Lower skin of the right half of a drone's inverted-V tail. A carbon spar, ribs and foam stand behind it, and a servo is reached through it. Datum: x along the panel from its upper corner, y forward, chord plane z 0; mm.

- Panel from x 38 to 726.
- Leading edge y −1,344.5 at the upper end, −1,335.5 at the lower.
- Symmetrical section: half-thickness 5.6% of the chord (about 295 to 320) plus 1.8, greatest at 30%, straight behind 43%.
- A control surface fills the rear. Its hinge line runs 80 ahead of the trailing edge, at y −1,569 where x is 465. The spar that carries it has its rear face 1.75 ahead of that line.
- Servo cover: a raised pad of 52 × 61, centred at x 447.6 and 54 ahead of the hinge line; four 2.2 mm screws round it on 62 × 71, which bite in a plastic frame glued inside the skin.
- Air load on the panel: 140 N. Rain.
- 60 a year.

140 N over about 0.21 m² is some 670 Pa, and foam carries most of the skin. A formed ASA sheet of 1.2 mm is enough. The half-section is a dish less than 20 mm deep that releases straight down, so vacuum forming suits it; a router does the rest.

At the back I cut the skin off along the whole span, 1.75 ahead of the hinge line. That is flush with the spar's rear face, so the skin is glued down right to its edge and nothing hangs in the control surface's way.

The servo opening is 53 × 62, half a millimetre clear of the cover's pad all round, with 2 mm corners. It is turned to lie along the hinge, because the servo's arm must swing square to it. The four screw holes are 2.8, free of the thread, so that the screws pull the cover down and don't bite the sheet.

A 5 mm hole drains the space round the servo. Rain can come in by the slot in the cover through which the servo's arm passes. That slot ends at x 471, but the closed plywood rib below it stands at x 497, and the panel slopes down at 25.5°: without the hole, 26 × sin 25.5° would leave water at least 11 mm deep against the rib. The hole is at x 492, y −1,432, where the section is deepest. Its edge stops 2.5 short of the rib, to keep out of the glue, so about 1 mm of water can stay.

The part in CadQuery (millimetres):

```python
"""Right tail lower skin."""

import math
import cadquery as cq

SKIN = 1.2
PARTING = 0.09  # each half of a shell stops short of its parting plane, for the glue
EDGE = 1.8  # half the thickness of a trailing edge
TAIL_HORN_X = 465
FLAP_CHORD = 80
FLAP_GAP = 2
KNUCKLE, HINGE_SINK = 1.75, 2
SERVO_AHEAD = 144  # its axis ahead of the trailing edge
BAY = (53, 62)
BAY_AT = (-18.5, -10)
BAY_RIM = 9
DRAIN = 5
TAIL_DRAIN = (492, -1432)  # just above the rib that closes the servo's bay, where the section is deepest
BOOM_Z = 450
TAIL_Z, TAIL_SLOPE = 778, 25.5
TAIL_TOP_LE, TAIL_TOP_TE, TAIL_LOW_LE, TAIL_LOW_TE = -1345, -1640, -1335, -1655
TAIL_FOIL = (0.056, 0.3, 0.43)  # shares of the chord: height, place of the crest, start of the flat
TAIL_RUN = (TAIL_Z - BOOM_Z) / math.sin(math.radians(TAIL_SLOPE))
TAIL_IN, TAIL_OUT = 38, round(TAIL_RUN) - 36  # ends of a panel along its slope


def spaced(a, b, steps):
    return [a + (b - a) * k / steps for k in range(steps + 1)]


def foil_height(back, chord, foil):
    """Half an aerofoil: an elliptic nose, a parabola from the crest, then flat to the trailing edge."""
    height, crest, flat = foil
    s = back / chord
    if s < crest:
        return (height * chord + EDGE) * math.sqrt(max(1 - (1 - s / crest) ** 2, 0))
    run = min(s, flat) - crest
    return EDGE + height * chord * (1 - (run**2 + 2 * run * max(s - flat, 0)) / ((flat - crest) * (2 - flat - crest)))


def foil_point(chord, foil, t):
    """(Distance behind the leading edge, height); t runs from 0 at the nose over 1 at the crest to 2 at the trailing edge."""
    height, crest, _ = foil
    if t < 1:
        return crest * chord * (1 - math.cos(t * math.pi / 2)), (height * chord + EDGE) * math.sin(t * math.pi / 2)
    pace = crest * math.pi / 2
    back = chord * (crest + pace * (t - 1) + (1 - crest - pace) * (t - 1) ** 2)
    return back, foil_height(back, chord, foil)


def section(x):
    """Leading and trailing edge, in a straight taper."""
    t = x / TAIL_RUN
    return TAIL_TOP_LE + (TAIL_LOW_LE - TAIL_TOP_LE) * t, TAIL_TOP_TE + (TAIL_LOW_TE - TAIL_TOP_TE) * t


def outside(x, t):
    le, te = section(x)
    back, height = foil_point(le - te, TAIL_FOIL, t)
    return cq.Vector(x, le - back, -height)


def surface_point(x, t, inset=0.0):
    """(y, z) on the lower face, or inside it by inset."""
    p = outside(x, t)
    if not inset:
        return p.y, p.z
    along = outside(x, t + 1e-3) - outside(x, t - 1e-3)
    across = outside(x + 0.5, t) - outside(x - 0.5, t)
    normal = along.cross(across).normalized() * -1
    shift = inset / (1 - normal.x**2)
    return p.y - normal.y * shift, p.z - normal.z * shift


def half(x, inset=0.0, under=0.0):
    """The outline of the lower half; under carries the outline on past the chord."""
    steps = [-1 / 14] * bool(under) + spaced(0, 1, 14)[:-1] + spaced(1, 1.96, 13)
    points = [surface_point(x, t, inset) for t in steps]
    return (
        cq.Workplane("YZ", origin=(x, 0, 0))
        .spline(points, parameters=list(range(len(points))))
        .lineTo(points[-1][0], under)
        .close()
        .val()
    )


def body(x0, x1, inset=0.0, under=0.0):
    return cq.Workplane(obj=cq.Solid.makeLoft([half(x, inset, under) for x in (x0, x1)], True))


# The control surface's hinge line, and the servo's bay on the lower face ahead of it
sweep = math.atan(section(1)[1] - section(0)[1])
height, crest, flat = TAIL_FOIL
rise = 2 * height / (2 - flat - crest) / math.cos(sweep)
hinge_z = EDGE + rise * FLAP_CHORD - HINGE_SINK


def hinge_y(x, ahead=0.0):
    return section(x)[1] + (FLAP_CHORD + ahead) / math.cos(sweep)


hinge = cq.Location((TAIL_HORN_X, hinge_y(TAIL_HORN_X), hinge_z), (0, 0, 1), math.degrees(sweep))
bay = hinge * cq.Location(
    (0, SERVO_AHEAD - FLAP_CHORD, -(EDGE + rise * SERVO_AHEAD) - hinge_z),
    (1, 0, 0),
    -math.degrees(math.atan(rise)),
)

# Skin blank
x0, x1 = TAIL_IN + PARTING, TAIL_OUT - PARTING
above = cq.Workplane(origin=((x0 + x1) / 2, -1500, -PARTING)).box(1000, 600, 50, centered=(True, True, False))
skin = body(x0, x1).cut(body(x0 - 5, x1 + 5, SKIN, 1)).cut(above)

# The cut-out for the control surface
start, end = TAIL_IN + FLAP_GAP - 20, TAIL_OUT - FLAP_GAP + 20
flap_waste = (
    cq.Workplane("XY", origin=(0, 0, -50))
    .polyline([
        (start, hinge_y(start, -120)),
        (end, hinge_y(end, -120)),
        (end, hinge_y(end, KNUCKLE)),
        (start, hinge_y(start, KNUCKLE)),
    ])
    .close()
    .extrude(100)
)

# The servo's bay and the drain, straight along the pull
bay_x, bay_y, _ = (bay * cq.Location((*BAY_AT, 0))).toTuple()[0]
bay_waste = (
    cq.Workplane("XY")
    .box(*BAY, 100)
    .edges("|Z")
    .fillet(2)
    .rotate((0, 0, 0), (0, 0, 1), math.degrees(sweep))
    .translate((bay_x, bay_y, 0))
)
drain = cq.Workplane("XY", origin=(*TAIL_DRAIN, -50)).circle(DRAIN / 2).extrude(100)

# Screws around the bay, square to the skin
screw = cq.Workplane("XY").cylinder(8, 2.8 / 2).rotate((0, 0, 0), (0, 0, 1), 45).val()
screws = (
    cq.Workplane(cq.Plane(bay))
    .center(*BAY_AT)
    .rarray(BAY[0] + BAY_RIM, BAY[1] + BAY_RIM, 2, 2)
    .eachpoint(lambda loc: screw.moved(loc), True)
)

result = skin.cut(flap_waste).cut(bay_waste).cut(drain).cut(screws)
```
